- Free-running wheel at the back of a 600 g robot vacuum; two per robot, 400,000 a year.
- Turns on a fixed steel pin, 2 mm across, held at both ends beside the wheel's pocket. The pocket is 9.9 mm wide at the axle.
- Carries a moulded rubber tyre, 24 mm outside and 8 wide. Its bore is 17.6 mm, with a groove in the middle 0.5 deep, 1.2 wide at the bottom and 2.4 at the mouth. The tyre must stay on without glue.
- Load: 1.5 N rolling at 138 rpm; 17 N standing, when someone leans on the robot.
- Dust and hair; nobody will oil it.

Nobody will oil the wheel, so it is acetal, which runs dry on steel with little friction and wear. The bore is 2.2 mm on the 2 mm pin, chamfered at both ends. The chamfers take 0.3 mm each and leave 8.8 mm to bear, so 17 N press on it with only 17 / (2 × 8.8) = 0.97 MPa.

The rim is 18 mm across, 0.4 more than the tyre's bore, so the rubber grips by its stretch. A bead 0.5 mm high round the middle fills the tyre's groove and stops it from creeping off sideways.

A solid disc 8 mm thick would sink and cool slowly. Instead a web of 1.4 mm in the middle joins a rim of about 1.3 mm to a slim hub. Both sides are alike, so the wheel can go in either way round. The mould parts on the bead.

The hub and its bore are 9.4 mm long, and stand out 0.7 beyond the tyre at each end. With a hub flush with the tyre, the wheel could slide (9.9 − 8) / 2 = 0.95 mm either way on its pin, until the rubber rubs on the pocket's wall and brakes it. With the longer one the hub's ends meet the wall first, with (9.9 − 9.4) / 2 = 0.25 mm of play a side.

CAD program (build123d, mm):

```python
"""Rear wheel."""

import math
from build123d import *

WHEEL_W = 8
HUB_W = 9.4  # the hub's ends meet the pocket's wall before the tyre does
RIM_D = 18
RUN_D = 2.12
GEAR_HUB_D = 4.2
CUT = Mode.SUBTRACT
ORIGIN = [(0, 0)]


def turned(profile, places=ORIGIN, mode=Mode.ADD):
    """Revolves a profile of (radius, z) corners about an upright axis at each place."""
    solid = Solid.revolve(Face(Wire.make_polygon([(r, 0, z) for r, z in profile])), 360, Axis.Z)
    add([solid.moved(Pos(x, y)) for x, y in places], mode=mode)


def holes(places, z0, z1, d, lead=0):
    """Straight pin holes from the mouth at z0 to z1, with a lead-in chamfer."""
    mouth = [(d / 2 + lead, z0), (d / 2, z0 + math.copysign(lead, z1 - z0))] if lead else [(d / 2, z0)]
    turned([(0, z0), *mouth, (d / 2, z1), (0, z1)], places, CUT)


def tyre_seat(grow=0):
    """The rim's outline, with the bead that keeps the tyre on."""
    r, w = RIM_D / 2 + grow, WHEEL_W / 2
    return [(r - 0.05, -w), (r, -1.2), (r + 0.5, -0.6), (r + 0.5, 0.6), (r, 1.2), (r - 0.05, w)]


def wheel_hub():
    r, w, end, web, boss = RIM_D / 2 - 1.3, WHEEL_W / 2, HUB_W / 2, 0.7, GEAR_HUB_D / 2 + 0.2
    turned([(0, -end), (boss, -end), (boss + 0.1, -web), (r - 0.1, -web), (r, -w), *tyre_seat(), (r, w), (r - 0.1, web), (boss + 0.1, web), (boss, end), (0, end)])


with BuildPart() as wheel:
    wheel_hub()
    for s in (1, -1):
        holes(ORIGIN, s * HUB_W / 2, 0, RUN_D + 0.08, 0.3)

result = wheel.part
```
